- Brings three phases and earth into a servo motor.
- Datum: centre of the flat seat on the aluminium frame; z outward, y to the flange. The frame's side ends at x −14.5, with its edge rounded R1.2, and at y −11.
- Cable plug: shroud 15.5 × 10.5, 9.2 high; Ø1 pins up to z 8.4, phases at x −4.2, 0, 4.2, y −2.1, earth at (2.1, 1.9); M2 inserts Ø3 × 3 at (11.4, 6.9), (−11.4, −6.9).
- Motor: phase receptacles at the same x, y −5.7, mouths at z −6.9, 3.2 deep, behind an 11.4 × 3 window; resin at z −6.5.
- Frame threads M2 at (−11, 6.6), (11, −6.6), for screws 4 long.
- Earth screw at (−5.7, 1.9) and looped lead, up to z 2.0, front half.
- Gasket: inside 16.6 × 15, 1 wide, 1.5 thick.
- 200 V class, 9.1 A peak, IP65, 100 °C.
- 20,000 a year.

The plug and the motor want the phases 3.6 mm apart in y, so the contacts are cranked wires, and the body is moulded round them. Flame-retardant, glass-filled PBT insulates and holds its size when hot.

A tongue 11.2 × 2.8 mm carries the three legs through the frame's window and stops at z −6.3, 0.2 mm short of the resin. At 4.2 mm pitch, 1 mm wires keep 3.2 mm of plastic surface between them.

The rear half of the 28 × 19 × 3.5 mm base stays solid round the live cranks. The front half is hollowed 2.3 mm deep for the earth screw and its lead, with nothing live in it; the earth pin's tail ends there for soldering.

Round both runs a groove 1.15 mm deep, which squeezes the gasket by 0.35 mm. The fixing screws sit outside it on 1.9 mm ears, their heads sunk flush. The shroud has 1 mm walls, 1° of draft and a rib that keys the plug.

CAD program (build123d, mm):

```python
"""Power socket."""

import math
from build123d import *

SIDE = 60
CLEAR = {2: 2.4, 2.5: 2.9, 3: 3.4}  # ISO 273 holes
STATOR_SHEET = 0.35
STATOR_SHEETS = 112
STACK_Z, STACK_L = 25.5, STATOR_SHEETS * STATOR_SHEET
STACK_END = STACK_Z + STACK_L
CHEEK_H = 6.6
STAR_BOARD_T = 1
STAR_BOARD_FLAT = 23.1
STAR_BOARD_Z = STACK_END + CHEEK_H
RECEPTACLE_D = 1.8
CONTACT_IN = 3
RECEPTACLE_Z = STAR_BOARD_Z + STAR_BOARD_T + RECEPTACLE_D / 2
POWER_AT = (-5, SIDE / 2, 67.5)
POWER_BASE = (28, 19, 3.5)
POWER_SHROUD = (15.5, 10.5)
SHROUD_H, SHROUD_WALL, SHROUD_R, SOCKET_FLOOR, HOLLOW_H, SOCKET_DRAFT = 9.2, 1, 1.6, 4, 2.3, 1
PIN_D = 1
PIN_AT = 3
PIN_TAIL = 2
PIN_UP = 5.4
PIN_COLLAR = (1.6, 0.4)
PIN_POINT = 0.3
PHASE_PITCH, PHASE_Y, EARTH_PIN = 4.2, -2.1, (2.1, 1.9)  # 3.2 of creepage between any two
PHASE_PINS = [(k * PHASE_PITCH, PHASE_Y) for k in (-1, 0, 1)]  # U, V, W
CRANK_Z, CRANK_R, LEG_Y = 1.7, 1.5, POWER_AT[2] - RECEPTACLE_Z  # the phase contacts step back inside the socket, to stand over the motor's phase receptacles
EAR_Y, EAR_T, EAR_BORE = 6.6, 1.9, 4.3
POWER_SCREWS, POWER_NUTS = [(-11, EAR_Y), (11, -EAR_Y)], [(11.4, 6.9), (-11.4, -6.9)]
NUT_D = 3
POWER_SEAL = (16.4, 14.8, 3)
REBATE_W = 1.3
REBATE_DEPTH = 1.15
PAD_INSET = 0.3
EARTH_ROOM_Y = -0.6
TONGUE_W = 2.8
TONGUE_DRAFT = 0.5
MOUTH_GAP = 0.2
POWER_TONGUE_L = 2 * PHASE_PITCH + TONGUE_W
POCKET_Y = STAR_BOARD_FLAT + 0.4  # floor of the pocket in the resin that takes the power socket's tongue
PHASE_LEG_Z = STAR_BOARD_FLAT - CONTACT_IN - POWER_AT[1]
UP = (Align.CENTER, Align.CENTER, Align.MIN)


def half_section(points, rounded=(), radius=0):
    """A closed (r, z) outline to revolve about Z; the corners numbered in rounded get the radius."""
    with BuildSketch() as section:
        with BuildLine():
            Polyline(*points, close=True)
        make_face()
        if rounded:
            fillet([v for v in section.vertices() if any(math.dist((v.X, v.Y), points[k]) < 1e-6 for k in rounded)], radius)
    return Plane.XZ * section.sketch


def rounded_outline(sizes, grow=0):
    width, length, radius = sizes
    with BuildSketch() as outline:
        RectangleRounded(width + 2 * grow, length + 2 * grow, radius + grow)
    return outline.sketch


def socket_body(base, shroud, nuts):
    """A base, and a keyed shroud round the contacts."""
    inside = [size - 2 * SHROUD_WALL - 0.2 for size in shroud]
    with BuildPart() as socket:
        with BuildSketch():
            RectangleRounded(*base[:2], 1)
        extrude(amount=base[2], taper=SOCKET_DRAFT)
        with BuildSketch(Plane.XY.offset(base[2])):
            RectangleRounded(*shroud, SHROUD_R)
        extrude(amount=SHROUD_H - base[2], taper=SOCKET_DRAFT)
        with BuildSketch(Plane.XY.offset(SHROUD_H)):
            RectangleRounded(*inside, SHROUD_R / 2)
            with Locations((-inside[0] / 4, inside[1] / 2)):
                Rectangle(1, 1.6, mode=Mode.SUBTRACT)
        extrude(amount=SOCKET_FLOOR - SHROUD_H, taper=SOCKET_DRAFT, mode=Mode.SUBTRACT)
        with Locations(*nuts):
            Cylinder(NUT_D / 2, base[2], align=UP, mode=Mode.SUBTRACT)
    return socket.part


def screwed_socket(base, shroud, nuts, seal, screws):
    """A socket with a groove for its gasket, and two screws."""
    with BuildPart() as socket:
        add(socket_body(base, shroud, nuts))
        with BuildSketch():
            add(rounded_outline(seal, REBATE_W))
            add(rounded_outline(seal, -PAD_INSET), mode=Mode.SUBTRACT)
        extrude(amount=REBATE_DEPTH, mode=Mode.SUBTRACT)
        with Locations(*[(x, y, base[2]) for x, y in screws]):
            CounterBoreHole(CLEAR[2] / 2, EAR_BORE / 2, base[2] - EAR_T)
    return socket.part


def earth_room():
    """The hollow under the power socket's front half; nothing in it is live."""
    with BuildPart() as room:
        with BuildSketch():
            add(rounded_outline(POWER_SEAL))
            with Locations((0, EARTH_ROOM_Y)):
                Rectangle(*POWER_BASE[:2], align=(Align.CENTER, Align.MAX), mode=Mode.SUBTRACT)
        extrude(amount=HOLLOW_H, taper=SOCKET_DRAFT)
    return room.part


def power_contacts():
    return [*[Pos(x, y) * make_phase_contact() for x, y in PHASE_PINS], Pos(*EARTH_PIN, PIN_AT) * make_contact_pin()]


def pin_profile(tail):
    r, collar, t, c = PIN_D / 2, PIN_COLLAR[0] / 2, PIN_COLLAR[1], PIN_POINT
    return [(0, -tail), (r - c, -tail), (r, c - tail), (r, 0), (collar, 0), (collar, t), (r, t), (r, PIN_UP - c), (r - c, PIN_UP), (0, PIN_UP)]


def make_contact_pin():
    with BuildPart() as pin:
        revolve(half_section(pin_profile(PIN_TAIL)), Axis.Z)
    return pin.part


def make_phase_contact():
    top, step = PIN_AT + PIN_UP, LEG_Y - PHASE_Y
    with BuildPart() as contact:
        with BuildLine() as path:
            FilletPolyline((0, 0, top), (0, 0, CRANK_Z), (0, step, CRANK_Z), (0, step, PHASE_LEG_Z), radius=CRANK_R)
        with BuildSketch(Plane.XY.offset(top)):
            Circle(PIN_D / 2)
        sweep(path=path.wire())
        ends = contact.edges().filter_by(GeomType.CIRCLE).sort_by(Axis.Z)
        chamfer([ends[0], ends[-1]], PIN_POINT)
    return contact.part


with BuildPart() as socket:
    add(screwed_socket(POWER_BASE, POWER_SHROUD, POWER_NUTS, POWER_SEAL, POWER_SCREWS))
    add(earth_room(), mode=Mode.SUBTRACT)
    with BuildSketch():
        with Locations((0, LEG_Y)):
            SlotOverall(POWER_TONGUE_L, TONGUE_W)
    extrude(amount=POCKET_Y + MOUTH_GAP - POWER_AT[1], taper=TONGUE_DRAFT)
    add(power_contacts(), mode=Mode.SUBTRACT)

result = socket.part
```
